A cover is needed for the underside of a small servo, over its circuit board. Measure from a plane z = 0, 7 mm below the joint with the main housing; x lengthwise from the middle, mm.

- Joint outline 23 x 11.5, corner radius 1. Nothing may hang below z −2.
- The main housing's rim has a rebate along the inside of each long wall, 0.8 deep from the joint, x −3.36 to 8.36, out to y ±5.31.
- Board: x −10.2 to 7.1, 9.2 wide, underside z 1.3, solder ends down to z 0.9. The motor stands on it, 10 across, centred at x −5.8, and must be kept up. Motor length and board thickness vary, yet the joint must close.
- Four 1 mm screws at x ±10.5, y ±4.75, heads 1.7 x 0.6. They thread into another housing from z 15, in holes 3.6 deep.
- Three 1.1 mm cores leave at the +x end under a housing jaw, 3.8 wide, foot at z 3.1, starting at x 8.3. Squeeze them by 0.2.
- Dry, dusty use; 500,000 a year.

The hard requirement is to support the board while the joint still closes. Six ribs stop 0.3 mm below it, and a pointed pip on each bridges the gap. A long motor or thick board crushes the pips instead of holding the joint open.

The cover is injection moulded in PA6, which fills the 0.63 mm wall beside the motor and about 0.4 mm outside the screw holes. The 0.7 floor leaves 0.2 under the solder ends.

- The lead lies on a land at z 3.1 − 1.1 + 0.2 = 2.2. Beyond it the notch is open to the joint, so the tool needs no slide.
- Screw seats lie at z 0.7 and, at the lead end, z 3. Screws 17 and 15 long then reach 2.7 and 3.0 into their holes, and the heads stay recessed.
- Tongues 0.4 x 0.6 along the long sides locate the cover and hinder dust.
- The underside slopes up at 28° from x 6.7.

CAD program (CadQuery, mm):

```python
"""Bottom cover."""

import math
import cadquery as cq

LENGTH, WIDTH, CORNER_R = 23, 11.5, 1
WALL = 0.9
ROOF_T = 0.7
DRAFT = 0.5
INSIDE_R = 0.25
ROOM_R = 0.4
Z_SEAM = 7
Z_DECK = 15
EDGE_R = 0.15
RAMP_X, RAMP_ANGLE, RAMP_R = 6.7, 28, 1.5
LIP_PLAY = 0.06
LEAD_IN = 0.3
SMALL_LEAD_IN = 0.1
TONGUE_W, TONGUE_H, TONGUE_GAP = 0.4, 0.6, 0.6
NOTCH_X = 9.2
JAW_X = 8.3
JAW_W = 3.8
Z_JAW = 3.1
LAND_W = 4.6
LEAD_SQUEEZE = 0.2
SCREW_X = 10.5
SCREW_Y = 4.75
SEAT_R, Z_SEAT_MOTOR_END, Z_SEAT_LEAD_END = 0.95, 0.7, 3
POST_R = 1.6
CLEARANCE_HOLE = 1.12
STAGES = [(0.2, 9, 48, 0.6), (0.3, 8, 32, 0.8), (0.3, 9, 31, 1.6), (0.4, 8, 22, 3.5)]
CENTRES = [m * (pinion + wheel) / 2 for m, pinion, wheel, _ in STAGES]
X_OUTPUT = 5.9
X_PIN = X_OUTPUT - CENTRES[3]
X_MOTOR = X_PIN - CENTRES[0]
BORE_LEAD_ANGLE = 25
MOTOR_D = 10
MOTOR_FLATS = 8
MOTOR_L = 12
MOTOR_PLAY = 0.12
MOTOR_CORNER_R = 0.5
RIB_W = 0.8
Z_MOTOR = Z_DECK - WALL
BOARD_W = 9.2
BOARD_T = 0.8
BOARD_RESTS, REST_REACH, REST_GAP, CRUSH_PIP_D, CRUSH_TIP_D = (-7.3, -4.3, 2), 0.5, 0.3, 0.4, 0.1
Z_BOARD = Z_MOTOR - MOTOR_L - BOARD_T
CORE_D = 1.1
Z_LAND = Z_JAW - CORE_D + LEAD_SQUEEZE
SLOPE = math.tan(math.radians(DRAFT))
SCREWS = [(sx * SCREW_X, sy * SCREW_Y) for sx in (-1, 1) for sy in (-1, 1)]


def drafted(outline, start, end):
    """An outline drawn from height start to height end, narrowing by the draft; outline(inset) gives its wire."""
    wide = outline(0).moved(cq.Location((0, 0, start)))
    narrow = outline(abs(end - start) * SLOPE).moved(cq.Location((0, 0, end)))
    return cq.Workplane(obj=cq.Solid.makeLoft([wide, narrow], True))


def rounded_rect(length, width, radius):
    return cq.Sketch().rect(length, width).vertices().fillet(radius)


def room_outline(inset=0):
    """The inside of the case between its four screw posts."""
    x, y = LENGTH / 2 - WALL - inset, WIDTH / 2 - WALL - inset
    post_r = POST_R + inset
    # Where the posts meet the long and the short walls, and the middle of their arcs
    post_x = SCREW_X - math.sqrt(post_r ** 2 - (y - SCREW_Y) ** 2)
    post_y = SCREW_Y - math.sqrt(post_r ** 2 - (x - SCREW_X) ** 2)
    mid_x, mid_y = SCREW_X - post_r * math.sqrt(0.5), SCREW_Y - post_r * math.sqrt(0.5)
    room = (
        cq.Workplane()
        .moveTo(post_x, y)
        .threePointArc((mid_x, mid_y), (x, post_y))
        .lineTo(x, -post_y)
        .threePointArc((mid_x, -mid_y), (post_x, -y))
        .lineTo(-post_x, -y)
        .threePointArc((-mid_x, -mid_y), (-x, -post_y))
        .lineTo(-x, post_y)
        .threePointArc((-mid_x, mid_y), (-post_x, y))
        .close()
        .val()
    )
    return room.fillet2D(ROOM_R - inset, room.Vertices())


def motor_outline(inset=0):
    """The motor can with its play."""
    radius, flat = MOTOR_D / 2 + MOTOR_PLAY - inset, MOTOR_FLATS / 2 + MOTOR_PLAY - inset
    y = math.sqrt(radius ** 2 - flat ** 2)
    can = (
        cq.Workplane()
        .moveTo(X_MOTOR + flat, y)
        .threePointArc((X_MOTOR, radius), (X_MOTOR - flat, y))
        .lineTo(X_MOTOR - flat, -y)
        .threePointArc((X_MOTOR, -radius), (X_MOTOR + flat, -y))
        .close()
        .val()
    )
    return can.fillet2D(MOTOR_CORNER_R - inset, can.Vertices())


def tongues():
    """Strips along the inner edge of the lower seam, clear of the motor and the screw posts."""
    side_x = (X_MOTOR + MOTOR_D / 4, SCREW_X - POST_R - TONGUE_GAP)
    return (
        cq.Workplane(origin=(0, 0, Z_SEAM))
        .pushPoints([(sum(side_x) / 2, s * (WIDTH / 2 - WALL + TONGUE_W / 2)) for s in (-1, 1)])
        .rect(side_x[1] - side_x[0], TONGUE_W)
        .extrude(TONGUE_H)
    )


def above_ramp(inset=0):
    """All that lies above the cover's underside, or inset above it."""
    knee_x = RAMP_X - inset * math.tan(math.radians(RAMP_ANGLE / 2))
    far_x = knee_x + LENGTH / 2 * math.cos(math.radians(RAMP_ANGLE))
    far_z = inset + LENGTH / 2 * math.sin(math.radians(RAMP_ANGLE))
    return (
        cq.Workplane("XZ")
        .polyline([(-LENGTH, inset), (knee_x, inset), (far_x, far_z), (far_x, Z_DECK), (-LENGTH, Z_DECK)])
        .close()
        .extrude(WIDTH, both=True)
        .edges(cq.selectors.NearestToPointSelector((knee_x, 0, inset)))
        .fillet(RAMP_R - inset)
    )


def underside_rim(body):
    """The edges round the flat, the ramp and the blend between them."""
    edges = [edge for face in body.faces().vals() if face.normalAt().z < -0.5 for edge in face.Edges()]
    return body.newObject([edge for edge in edges if sum(edge.isSame(other) for other in edges) == 1])


def bottom_cover_room():
    room = drafted(room_outline, Z_SEAM, 0).intersect(above_ramp(ROOF_T))
    room = underside_rim(room).fillet(INSIDE_R)
    motor = drafted(motor_outline, Z_SEAM, Z_BOARD + BOARD_T).faces("<Z").edges().fillet(INSIDE_R)
    rests = (
        cq.Workplane()
        .pushPoints([(x, side * BOARD_W / 2) for x in BOARD_RESTS for side in (-1, 1)])
        .box(RIB_W, 2 * REST_REACH, Z_BOARD - REST_GAP, centered=(True, True, False))
    )
    pip = cq.Solid.makeCone(CRUSH_PIP_D / 2, CRUSH_TIP_D / 2, REST_GAP)
    pips = (
        cq.Workplane(origin=(0, 0, Z_BOARD - REST_GAP))
        .pushPoints([(x, side * (BOARD_W - REST_REACH) / 2) for x in BOARD_RESTS for side in (-1, 1)])
        .eachpoint(lambda loc: pip.moved(loc), True)
    )
    land = cq.Workplane(origin=(JAW_X, 0, 0)).box(
        LENGTH / 2 - JAW_X, LAND_W, Z_LAND, centered=(False, True, False)
    )
    return room.union(motor).cut(rests).cut(pips).cut(land)


cover = (
    cq.Workplane(cq.Plane((0, 0, Z_SEAM), (1, 0, 0), (0, 0, -1)))
    .placeSketch(rounded_rect(LENGTH, WIDTH, CORNER_R))
    .extrude(Z_SEAM + 1, taper=DRAFT)
    .intersect(above_ramp())
)
cover = underside_rim(cover).fillet(EDGE_R)
cover = cover.union(tongues()).faces(">Z").edges().chamfer(SMALL_LEAD_IN)
cover = cover.cut(bottom_cover_room())

# Screw seats, open to the corners
seat = rounded_rect(2 * SEAT_R + 2, 2 * SEAT_R + 2, SEAT_R)
flare = LEAD_IN * math.tan(math.radians(BORE_LEAD_ANGLE / 2))
for x, y in SCREWS:
    z_seat = Z_SEAT_LEAD_END if x > 0 else Z_SEAT_MOTOR_END
    cover = cover.cut(
        cq.Workplane(origin=(x + math.copysign(1, x), y + math.copysign(1, y), -1))
        .placeSketch(seat)
        .extrude(z_seat + 1, taper=DRAFT)
    )
    cover = cover.cut(cq.Workplane(origin=(x, y, 0)).circle(CLEARANCE_HOLE / 2).extrude(Z_SEAM))
    lead_in = cq.Solid.makeCone(
        CLEARANCE_HOLE / 2 + flare, CLEARANCE_HOLE / 2 - flare / 2, 1.5 * LEAD_IN, cq.Vector(x, y, z_seat)
    )
    cover = cover.cut(cq.Workplane(obj=lead_in))

notch = (
    cq.Workplane(origin=(NOTCH_X + LENGTH / 4, 0, 0))
    .placeSketch(rounded_rect(LENGTH / 2, JAW_W + 2 * (LIP_PLAY + Z_SEAM * SLOPE), ROOM_R))
    .extrude(Z_SEAM, taper=DRAFT)
)
cover = cover.cut(notch)
cover = cover.edges(cq.selectors.NearestToPointSelector((JAW_X, 0, Z_LAND))).fillet(EDGE_R)

result = cover
```
